Needed: the right shoulder of a toy robot, a shell that carries the arm and hides the joint. Positions are (back, up) from the shoulder's axis with the arm hanging; "out" is from the robot's middle toward its right.
- A rocker swings it 14 degrees each way. The rocker's hub, 6.4 mm across, reaches from 21.6 to 24.5 out. A child must be able to turn the shell on this hub, and it must stay there.
- A fixed post, about 4.1 mm across, runs through the hub and ends at 26 out. A screw with a 7 mm washer is tightened on its end from outside; it must keep the shell on without clamping it.
- The upper arm is a bar 4 mm wide, lying from 29.6 to 35.2 out. Its 3 mm peg, at (7.2, 7), reaches in to 25 out.
- The robot's chest passes at 21.1 out.
- 200,000 a year.

Two things here turn differently: the hub, which must grip, and the post, which must not. I give each its own bore. The hub's socket is 6.45 mm wide, with three crush ribs 0.09 mm tight, so it holds the arm until a hand turns it. Beyond it a floor 1.3 mm thick runs on the post with 0.15 mm of play. The floor ends 0.1 mm short of the washer and lies under its whole width, so the screw can be tight while the shell stays free. A well from outside lets the screwdriver in.

Round this goes a dome of 22 mm in ABS, with walls of 1.2 mm. A slot across it takes the upper arm and stops it from turning; the peg below only has to hold it in. A pointed guard runs forward from the rim. The core forms the hollow from inside and the gate is at the back of the rim, where it shows least.

CAD program (CadQuery, mm):

```python
"""Right shoulder. x = 0 is the robot's middle, y runs back and z up from the shoulder's axis.

It is drawn as the left one, with out along +x, and mirrored at the end: in the result, out is -x.
"""

from math import atan2, cos, radians, tan
import cadquery as cq

DRAFT = 1
WALL = 1.2
WALK_PLAY, SIDE_PLAY = 0.15, 0.1  # the floor's play on the post, on the diameter, and its gap under the washer
SLIP, GRIP = 0.05, 0.09  # a pressed peg is SLIP smaller than its socket, and GRIP larger than the circle of its crush ribs
BITE, LAND = 0.8, 0.3  # each rib bears only so long and so wide: a thumb seats or frees a peg with about 17 N
RIB_ANGLES = (80, 200, 320)
LEAD = 0.3  # lead-in chamfer
POST_D = 4.3
LINK_X = (16.1, 18.4)
ROCKER_X = (LINK_X[1] + SIDE_PLAY, 21.3)
ROCKER_HUB, HUB_SEAT = 6.4, 2.9  # the shoulder shell is set by hand on this hub
SHELL_X, DOME_X = (21.6, 24), 35.2
DOME_AT, DOME_R = (7.2, 5.6), 11.1
GUARD = [(-2.5, 7.7, 0.8), (-17, 0, 1), (-24, -2.3, 0.6), (-23.6, -4.3, 0.6), (-17, -3.8, 1), (-6.5, -2.8, 0.8), (-4, -7, 4), (4, -7, 5), (7, -1, 1), (3, 6, 1)]
SCREW_WELL = [(-12, 3.95), (3.95, 3.95, 3.3), (3.95, -2.8, 1.5), (2.2, -3.9), (0.8, -8), (-12, -8)]
WASHER_X = 26
ARM_WIDTH, ARM_X = 4, (29.6, 33.4)
ARM_PIN_Z, ARM_PIN = 7, 3
SHELL_PIN_AT = (-1.8, 9.8)


def sketch(plane, corners, inset=0):
    """An outline with rounded corners, drawn in by inset."""
    points = [cq.Vector(*c[:2]) for c in corners]
    after = points[1:] + points[:1]
    hand = 1 if sum(p.cross(q).z for p, q in zip(points, after)) > 0 else -1
    ways = [(q - p).normalized() for p, q in zip(points, after)]
    bends = []
    for corner, point, come, go in zip(corners, points, ways[-1:] + ways, ways):
        turn = atan2(come.cross(go).z, come.dot(go))
        point = point + cq.Vector(0, 0, hand).cross(come + go) * (inset / (1 + cos(turn)))
        if len(corner) == 2:
            bends.append([point])
            continue
        r = max(corner[2] - (inset if turn * hand > 0 else -inset), 0.2)
        leg, sag = r * tan(abs(turn) / 2), r / cos(turn / 2) - r
        bends.append([point - come * leg, point + (go - come).normalized() * sag, point + go * leg])
    outline = plane.moveTo(bends[0][0].x, bends[0][0].y)
    for i, bend in enumerate(bends):
        if i:
            outline = outline.lineTo(bend[0].x, bend[0].y)
        if len(bend) == 3:
            outline = outline.threePointArc((bend[1].x, bend[1].y), (bend[2].x, bend[2].y))
    return outline.close()


def oblong(at, width, height):
    """A rectangle about a point."""
    return [(at[0] + i * width / 2, at[1] + j * height / 2) for i, j in ((-1, -1), (1, -1), (1, 1), (-1, 1))]


def blend(sections):
    """A loft along x through sections (level, outline) or (level, outline, inset)."""
    wires = [sketch(cq.Workplane("YZ", origin=(level, 0, 0)), *outline).val() for level, *outline in sections]
    return cq.Workplane(obj=cq.Solid.makeLoft(wires, True))


def pad(corners, start, end):
    """An extrusion along x that narrows by its draft from start to end."""
    return blend([(start, corners), (end, corners, abs(end - start) * tan(radians(DRAFT)))])


def spun(at, corners):
    """A revolve of corners (radius, level) about a line along x."""
    plane = cq.Workplane(cq.Plane(origin=(0, 0, 0), xDir=(0, 0, -1), normal=(0, -1, 0)))
    return sketch(plane, corners).revolve(360, (0, 0), (0, 1)).translate((0, *at))


def boss(at, d, start, end, edge=0):
    """A round boss with draft."""
    tip = (d / 2 - abs(end - start) * tan(radians(DRAFT)), end, *([edge] if edge else []))
    return spun(at, [(0, start), (d / 2, start), tip, (0, end)])


def socket(at, d, mouth, tip, end):
    """A hole that guides a peg of diameter d, with three crush ribs that grip it just short of its tip. The hole ends at end."""
    r, way = (d + SLIP) / 2, 1 if tip > mouth else -1
    start = tip - way * (LEAD + BITE)
    ramp, crest = start - way * 0.5, (d - GRIP) / 2
    ribs = (
        cq.Workplane("YZ", origin=(ramp, 0, 0))
        .polarArray(r, RIB_ANGLES[0], 360, len(RIB_ANGLES))
        .rect(1, LAND)
        .extrude(end + way - ramp)
        .cut(spun((0, 0), [(0, ramp), (r + 0.05, ramp), (crest, start), (crest, end + way), (0, end + way)]))
    )
    hole = spun((0, 0), [(0, mouth), (r + 0.2, mouth), (r, mouth + way * 0.2), (r, end), (0, end)])
    return hole.cut(ribs).translate((0, *at))


def post_d(x):
    """The shoulder post's diameter, with its draft."""
    return POST_D - 2 * (x - ROCKER_X[0]) * tan(radians(DRAFT))


def make_left_shoulder():
    """A hollow dome with a slot for the upper arm and a pointed guard. The floor of its well runs on the post, under the whole width of the screw's washer."""
    base, rim = SHELL_X
    floor = (base + HUB_SEAT + 0.1, WASHER_X - SIDE_PLAY)
    y, r = DOME_AT[0], DOME_R

    def crown(wall, start):
        return [(0, start), (r - wall, start), (r - wall - 0.2, rim + 5, 8), (r - wall - 2, DOME_X - wall - 0.9, 2.2 - wall), (0, DOME_X - wall)]

    room = (
        spun(DOME_AT, crown(WALL, base - 1))
        .cut(pad([(-13, 5.1), (5.2, 5.1, 4.2), (5.2, -9), (-13, -9)], DOME_X, base - 2))
        .cut(pad(oblong((y, 0), ARM_WIDTH + 2 * WALL + 0.6, 31), DOME_X, ARM_X[0] - WALL))
        .cut(boss((y, ARM_PIN_Z), 5.6, ARM_X[0], rim))
        .cut(boss(SHELL_PIN_AT, 2.4, DOME_X, rim))
    )
    return (
        spun(DOME_AT, crown(0, rim))
        .union(pad(GUARD, base, rim + 0.3).faces(">X").edges().fillet(0.5))
        .union(blend([(rim - 1, [(-15, 0.7), (-23.3, -2.4), (-23.1, -3.9), (-17, -3.5)]), (rim + 1.2, [(-16.8, -0.7), (-21.8, -2.5), (-21.7, -3.3), (-18, -3)])]))
        .union(boss((0, 0), ROCKER_HUB + 2.6, base + 1, floor[1], 0.4))
        .cut(pad(SCREW_WELL, DOME_X + 1, floor[1]))
        .cut(room)
        .cut(pad(oblong((y, 0), ARM_WIDTH + 0.4, 28), DOME_X + 1, ARM_X[0]))
        .union(boss(SHELL_PIN_AT, 1.7, rim + 0.5, base))
        .cut(socket((0, 0), ROCKER_HUB, base, base + HUB_SEAT, floor[0]))
        .cut(boss((0, 0), post_d(floor[0]) + WALK_PLAY, *floor))
        .cut(socket((y, ARM_PIN_Z), ARM_PIN, ARM_X[0], rim + 1, rim - 1))
    )


piece = make_left_shoulder()

result = piece.mirror("YZ")
```
